Each of our current feedthroughs has a live copper rod, 12 mm thick, inside an alumina tube. This part joins the alumina to the steel flange on the chamber wall. There are two in a machine, so 40 a year.

Outward from the wall:
- flange, 304L: a socket of 17 mm diameter, floor at 5.5 mm, mouth at 9.5 mm, with a 15 mm hole through it
- alumina tube: 17 mm outside, 13 mm inside, metallised, from 33 to 65 mm.

Both joints must hold high vacuum for good, without rubber. The parts are stacked on each other for joining, and this one has to set the alumina's distance and centre it. The sleeve is at earth potential; keep it at least 1 mm from the rod. It has vacuum inside and air outside, which also presses it inward with about 23 N.

Metallised alumina and a joint without rubber mean vacuum brazing, and there expansion is the danger: a steel cup would shrink far more than the ceramic and crack it. Kovar expands much as alumina does, so I turn the sleeve from that.

The steel flange still shrinks more at the other end. From its mouth at 9.5 mm to 27 mm, the sleeve is a thin tube, 16.9 mm outside and 15 mm inside. This 0.95 mm wall can flex and keeps the strain away from the ceramic.

The far end widens to 18.7 mm and holds a cup, 17.1 mm across and 5 mm deep, with a 0.8 mm wall. Both joints have 0.1 mm of play on the diameter for the filler metal. The cup's shoulder and the sleeve's foot set the distances in the stack. The rod passes with 1.5 mm of clearance all round.

The part in CadQuery (millimetres):

```python
"""Feedthrough sleeve."""

import cadquery as cq

EDGE = 0.3
BRAZE_GAP = 0.1
SLEEVE_D, SLEEVE_BORE, SLEEVE_FOOT, CUP_D, CUP_FROM, CUP_LAP = 17, 15, 5.5, 18.7, 27, 5
CERAMIC_D = 17
CERAMIC_FROM = 33


def section(*corners):
    """Half section of a round piece, from its corners as (diameter, z)."""
    return cq.Workplane("XZ").polyline([(d / 2, z) for d, z in corners]).close()


lip, outside, cup = CERAMIC_FROM + CUP_LAP, SLEEVE_D - BRAZE_GAP, CERAMIC_D + BRAZE_GAP
foot = [(outside - 2 * EDGE, SLEEVE_FOOT), (outside, SLEEVE_FOOT + EDGE)]
skin = [*foot, (outside, CUP_FROM), (CUP_D, CUP_FROM + 1), (CUP_D, lip)]
sleeve = section(
    *skin, (cup, lip), (cup, CERAMIC_FROM), (SLEEVE_BORE, CERAMIC_FROM), (SLEEVE_BORE, SLEEVE_FOOT)
).revolve(360, (0, 0), (0, 1))

result = sleeve
```
